A felt wick feeds oil to a spindle shaft from below, and this part holds it. Heights are from the seat face in the underside of the surrounding steel sleeve, upward plus.

The sleeve has an M10 x 1 hole from the seat up to its bore at about 12.8. Below the seat is a 12.5 mm recess, 3 deep, and nothing may project from it, because the sleeve slides through a close bore. Oil stands at +2.5 outside. The shaft, 31 mm across and turning at 15,500 rpm, has its underside at +17.

The wick's head is 5.5 x 3 mm and its tail 3 x 3. A light coil spring, 5 mm outside and 4.4 inside, surrounds the tail and pushes the head up with 0.4 N. It must stand on something at height 0. Oil must enter from below, while oil running along the sleeve's bore must not drain back through the part. Wicks are changed from below. 600 a year.

The shape is round with a thread, so it is turned from brass bar, which cuts cleanly at thin walls.

The 6.5 mm bore lets the wick's head slide, since its diagonal is 6.3. It stops at a floor at height 0 with a 4.3 mm inlet. The floor carries the spring, and the inlet passes the square tail, 4.24 across its corners, which keeps the spring centred.

The tube rises to 15.5. That is nearly 3 mm above the sleeve's bore, so oil there flows round the tube and not down it, and 1.5 mm short of the shaft. Above the thread the outside is 8.5, which leaves a 1 mm wall.

The head is 12 mm across and 2.5 thick, so it lies 0.5 mm inside the recess. A slot 1.5 wide and 1.2 deep takes a screwdriver from below. A 2 mm relief under the head lets it seat flat.

CAD program (build123d, mm):

```python
"""Wick tube. Its head lies under the oil; its mouth stands above the sleeve's bore, so that oil runs past it."""

from build123d import *

EDGE = 0.4
TUBE_THREAD, TUBE_PITCH, TUBE_THREAD_L, TUBE_RELIEF = 10, 1, 11, 2
TUBE_HEAD_D, TUBE_HEAD_T, TUBE_SLOT_W, TUBE_SLOT_DEPTH, TUBE_D, TUBE_L, TUBE_BORE, INLET_D = 12, 2.5, 1.5, 1.2, 8.5, 15.5, 6.5, 4.3
TUBE_OUT = [(TUBE_D, TUBE_L, EDGE), (TUBE_D, TUBE_THREAD_L), (TUBE_THREAD, TUBE_THREAD_L - TUBE_PITCH), (TUBE_THREAD, 0), (TUBE_HEAD_D, 0), (TUBE_HEAD_D, -TUBE_HEAD_T, EDGE)]
UPWARD = (Align.CENTER, Align.CENTER, Align.MIN)


def half_section(corners):
    """The half section of a turned piece, in the XZ plane."""
    with BuildSketch() as section:
        with BuildLine():
            Polyline([(d / 2, z) for d, z, *_ in corners], close=True)
        make_face()
        for d, z, size in (c for c in corners if len(c) == 3):
            (chamfer if size > 0 else fillet)(section.vertices().sort_by_distance((d / 2, z))[0], abs(size))
    return (Plane.XZ * section.sketch).face()


def ring(outside, bore, start, length, edge=0):
    """The half section of a ring, groove or plain tube."""
    broken = (edge,) if edge else ()
    return half_section([(d, z, *broken) for d, z in ((bore, start), (outside, start), (outside, start + length), (bore, start + length))])


with BuildPart() as tube:
    revolve(half_section(TUBE_OUT + [(INLET_D, -TUBE_HEAD_T), (INLET_D, 0), (TUBE_BORE, 0), (TUBE_BORE, TUBE_L)]))
    revolve(ring(TUBE_THREAD, TUBE_D, 0, TUBE_RELIEF), mode=Mode.SUBTRACT)
    with Locations((0, 0, -TUBE_HEAD_T)):
        Box(TUBE_HEAD_D, TUBE_SLOT_W, TUBE_SLOT_DEPTH, align=UPWARD, mode=Mode.SUBTRACT)

result = tube.part
```
